Two joints of our robot arm have the motor beside the reducer. This part holds the motor's mounting plate off the reducer and leads motor heat into the cast housing.

Datum: the reducer's back face and axis, x toward the motor, seen from the output side. The face has M6 holes, 10 mm deep, at radius 60 mm and 90°, 180° and 270°. The housing's Ø143 bore runs on 10 mm past this face. The plate lies 32 mm off, held by M5 screws at (49, 41), (52, −41), (−42, 35) and (−42, −35).

Between 18 and 30 mm a belt, Ø85 over its back, runs to a pulley of 23 mm radius at x = 87.6. Beyond 20 mm from the reducer a cover limits the width across the belt to 124 mm.

The motor weighs 2.9 kg; the belt pulls with 200 N at peak. We need 600 a year.

The part has to be a stiff spacer and a heat path at once, with a belt running out through its side. A thick aluminium ring does both. It is turned from 6061-T6 tube, 32 mm high and Ø142.

The lowest 11 mm are Ø142.5. That leaves 0.25 mm to the housing bore, thin enough for heat paste to bridge. Above this foot, two flats bring the width down to 122 mm for the cover.

The bore is Ø93, about 4 mm clear of the belt's back. The same 4 mm is kept where the ring is opened toward the motor. This opening is milled before the foot is turned to size, since stress locked in the tube springs the ring once it is cut open. For that last cut the ring is screwed down to a plate.

The three M6 heads sit in counterbores 21 mm deep, two of them open at the flats. This leaves 11 mm under each head and keeps them below the plate. Four M5 threads, 11 mm deep, take the plate.

The model, in build123d:

```python
"""Motor saddle. Carries the plate of the J1 or J2 motor, and leads its heat into the shoulder: it stands in the bore behind the reducer's seat, in heat paste.
z points to the reducer's output side: the reducer's back face is at z = -5, and the motor's plate lies on the saddle at z = -37."""

import math
from dataclasses import dataclass
from build123d import *

J2_OUT = 90
J2_UP = 317
J2_SEAM = 195
SEAL_SEAT = (2, 1.5)
LEAD_IN = 0.5
LARGEST_BORED, MILLED_PLAY = 100, 0.1  # wider seats are milled, and larger than the reducer by so much
BARREL_R = 89
PITCH = {3: 0.5, 4: 0.7, 5: 0.8, 6: 1, 7: 1, 12: 1.75}
CLEAR = {3: 3.4, 4: 4.5, 5: 5.5, 6: 6.6, 12: 13.5}
COUNTERBORE = {3: 6.5, 4: 9, 5: 11, 6: 11}


@dataclass(frozen=True)
class Size:
    """A hollow strain wave unit with its crossed-roller bearing, and the torque sensor disc on it."""
    number: int
    ratio: int
    d: float  # flange
    flange: float
    pcd: float  # bolt circle of the flange, and of the disc's rim
    m: int  # all of its screws
    case_screws: int
    out_d: float
    length: float  # to the output face
    out_pcd: float
    out_screws: int
    pilot: float
    pilot_h: float
    back_d: float
    shaft: float
    bore: float
    grams: int
    disc_t: float
    hub_r: float  # where the spokes begin
    spoke: float  # their length
    neck: float  # width of the eight that carry the link
    web: float  # thickness of the four that carry a gauge
    rim_screws: int
    tube: tuple  # guard tube: bore, outside
    rim_pairs: float = 0  # degrees between the two of a pair, where the rim screws stand in pairs


S40 = Size(40, 120, 170, 38, 158, 6, 12, 140, 55, 122, 16, 100, 7, 142, 59, 46, 7700, 18, 66, 8, 1.6, 0.8, 8, (24, 27))
BACK_H = 5


@dataclass(frozen=True)
class Servo:
    """A housed AC servo motor with brake and absolute encoder."""
    watts: int
    frame: float
    length: float
    pilot: float
    pcd: float
    m: int
    flange: float
    shaft: float
    shaft_l: float
    key: tuple  # DIN 6885 A: square, length, depth in the shaft
    encoder_d: float
    grams: int


M750 = Servo(750, 80, 128, 70, 90, 5, 7, 19, 25, (6, 14, 3.5), 60, 2900)


@dataclass(frozen=True)
class Belt:
    """A 5GT belt stage from a servo motor to the reducer's hollow input shaft."""
    motor: Servo
    large: int
    small: int
    length: int
    width: float
    middle: float  # z of the belt
    plate: tuple  # z of the motor's face, thickness
    twist: float  # of the motor on its plate

    @property
    def centres(self):
        b = self.length - BELT_PITCH * (self.large + self.small) / 2
        return (b + math.sqrt(b * b - 2 * (BELT_PITCH * (self.large - self.small) / math.pi) ** 2)) / 4


BELT_PITCH = 5
BELT_CORD = 0.57
BELT_T = 1.7
BELT_ROOM = 4
SADDLE_R = 71
SADDLE_FLATS = 122
SADDLE_PLAY = 0.5
SADDLE_GRIP = 11
SADDLE_SCREWS, SADDLE_TAPS = (60, (90, 180, 270)), ((49, 41), (52, -41), (-42, 35), (-42, -35))  # radius, angles; where screw and washer pass both motors
B2 = Belt(M750, 52, 26, 375, 12, -29, (-45, 8), -106)


@dataclass(frozen=True)
class Frameless:
    """A frameless servo motor in a can behind the reducer, with a hollow brake and encoder."""
    watts: int
    stator: tuple  # outside, bore, front z, back z
    turns: tuple  # the end turns within that length: outside, bore, height
    magnet_bore: float
    can: tuple  # outside, flange thickness, back z
    bearing: tuple  # bore, outside, width, back z
    tail: float  # the rotor shaft under brake and encoder
    bore: float
    brake: float
    encoder: float
    pcd: float
    m: int
    lead_r: float
    grams: tuple  # stator, rotor, brake, encoder

    @property
    def stack(self):
        """Back and front z of the laminations."""
        return self.stator[3] + self.turns[2], self.stator[2] - self.turns[2]


def side(y, x=0, z=0):
    """A plane across the arm's hinges, looking to the left: its x is the link's z, its y the link's x."""
    return Plane((x, y, z), x_dir=(0, 0, 1), z_dir=(0, 1, 0))


def polar(r, angle):
    return r * math.cos(math.radians(angle)), r * math.sin(math.radians(angle))


@dataclass(frozen=True, eq=False)
class Joint:
    name: str
    size: Size
    motor: object
    holder: str  # the link that holds reducer and motor
    seat: Plane  # the joint's frame in that link
    driven: str  # the link that is bolted to the sensor disc
    out: Plane  # the joint's frame in that one
    sink: float  # depth of the seat in the holder
    ring: float  # thickness of the tapped ring behind the seat
    flange: float  # thickness of the driven link's flange
    barrel: float  # radius at the seam
    mark: tuple  # the side of the holder that the zero mark is on
    tube: str
    screws: tuple  # lengths: reducer, hub, rim

    @property
    def seat_z(self):
        return -self.motor.can[1] if isinstance(self.motor, Frameless) else 0

    @property
    def seat_d(self):
        return self.size.d + MILLED_PLAY * (self.size.d > LARGEST_BORED)

    @property
    def seal_d(self):
        return self.size.d + 2 * SEAL_SEAT[0]

    @property
    def end_z(self):
        return self.seat_z + self.sink

    @property
    def rim_z(self):
        return self.size.length + self.size.disc_t

    @property
    def ring_bore(self):
        return self.motor.can[0] + 2 if isinstance(self.motor, Frameless) else self.size.back_d + 1


SINKS = (14, 34, 27, 25, 4, 24)
Y2 = J2_SEAM - SINKS[1]
J2_MOTOR_UP = 16  # the J2 motor lies behind its axis, so many degrees above level
J2 = Joint("J2", S40, B2, "shoulder", Plane((J2_OUT, Y2, J2_UP), x_dir=Vector(-1, 0, 0).rotate(Axis.Y, J2_MOTOR_UP), z_dir=(0, 1, 0)), "upper arm", side(Y2), SINKS[1], 15, 12, BARREL_R, (0, 0, -1), "wide", (50, 30, 25))
BIG = 1000  # reaches past any piece
FLIP = Rot(180, 0, 0)


@dataclass(frozen=True, eq=False)
class Holes:
    """Holes that go down from a plane. kind: "clear", "flat", "blind", "reamed", "tapped" (blind) or "through" (tapped through)."""
    plane: Plane
    points: list
    d: float
    depth: float
    kind: str = "clear"

    @property
    def pitch(self):
        return PITCH.get(self.d, 0)

    @property
    def core(self):
        """Diameter of the drill."""
        return round(self.d - {"tapped": self.pitch, "through": self.pitch, "reamed": 0.1 if self.d < 5 else 0.2}.get(self.kind, 0), 2)

    @property
    def drilled(self):
        """Depth of the full diameter of the drill."""
        return self.depth + {"tapped": 3 * self.pitch, "reamed": 1}.get(self.kind, 0)

    def places(self, up=0):
        return [self.plane.location * Pos(*p, up) for p in self.points]


def spun(profile, plane=Plane.XY):
    """A solid of revolution from (radius, z) corners."""
    return plane * Solid.revolve(Face(Wire.make_polygon([(r, 0, z) for r, z in profile])), 360, Axis.Z)


def slab(plane, x, y, z):
    return plane * Solid.make_box(x[1] - x[0], y[1] - y[0], z[1] - z[0], Plane((x[0], y[0], z[0])))


def turn(profile):
    """Revolves (radius, z) corners about z, into the piece that is being built."""
    with BuildSketch(Plane.XZ) as section:
        Polygon(*profile, align=None)
    revolve(section.sketch, Axis.Z)


def cut(*solids):
    add(list(solids), mode=Mode.SUBTRACT)


def drill(*groups):
    for h in groups:
        profile = [(0, 0), (h.d / 2, 0), (h.d / 2, -h.depth), (0, -h.depth)]
        if h.kind in ("tapped", "reamed", "blind"):
            r = h.core / 2
            profile[3:] = [*[(r, -h.depth), (r, -h.drilled)] * (h.kind != "blind"), (0, -h.drilled - r * math.tan(math.radians(20)))]
        cut(*(place * spun(profile) for place in h.places()))


def egg(a, ra, b, rb):
    """The outline round two circles: two arcs and their tangents."""
    a, b = Vector(a), Vector(b)
    way = (b - a).normalized()
    lean = math.degrees(math.acos((ra - rb) / (b - a).length))
    left, right = way.rotate(Axis.Z, lean), way.rotate(Axis.Z, -lean)
    return Wire([Edge.make_three_point_arc(a + left * ra, a - way * ra, a + right * ra), Edge.make_line(a + right * ra, b + right * rb),
                 Edge.make_three_point_arc(b + right * rb, b + way * rb, b + left * rb), Edge.make_line(b + left * rb, a + left * ra)])


def tip_r(teeth):
    return teeth * BELT_PITCH / math.pi / 2 - BELT_CORD


SADDLE_TOP = Plane(Pos(0, 0, sum(B2.plate)) * FLIP)
SADDLE_H = -sum(B2.plate) - BACK_H
SADDLE_HOLES = Holes(SADDLE_TOP, [polar(SADDLE_SCREWS[0], a) for a in SADDLE_SCREWS[1]], CLEAR[6], SADDLE_H)
PLATE_HOLES = Holes(SADDLE_TOP, [(x, -y) for x, y in SADDLE_TAPS], 5, 11, "tapped")
SADDLE_BORES = Holes(SADDLE_TOP, SADDLE_HOLES.points, COUNTERBORE[6], SADDLE_H - SADDLE_GRIP, "flat")


def belt_outline(b, extra):
    return egg((0, 0), tip_r(b.large) + extra, (b.centres, 0), tip_r(b.small) + extra)


def saddle_profile():
    e, bore, r, top, foot = LEAD_IN, tip_r(B2.large) + BELT_T + BELT_ROOM - 0.05, (J2.ring_bore - SADDLE_PLAY) / 2, sum(B2.plate), -BACK_H - SADDLE_GRIP
    return [(bore, top), (SADDLE_R - e, top), (SADDLE_R, top + e), (SADDLE_R, foot), (r, foot + r - SADDLE_R), (r, -BACK_H - e), (r - e, -BACK_H), (bore, -BACK_H)]


with BuildPart() as saddle:
    turn(saddle_profile())
    extrude(Face(belt_outline(B2, BELT_T + BELT_ROOM)), amount=SADDLE_H + BACK_H, dir=(0, 0, -1), mode=Mode.SUBTRACT)
    cut(*(slab(SADDLE_TOP, (-BIG, BIG), sorted((s * SADDLE_FLATS / 2, s * BIG)), (-SADDLE_BORES.depth, 0)) for s in (1, -1)))
    drill(SADDLE_HOLES, SADDLE_BORES, PLATE_HOLES)

result = saddle.part
```
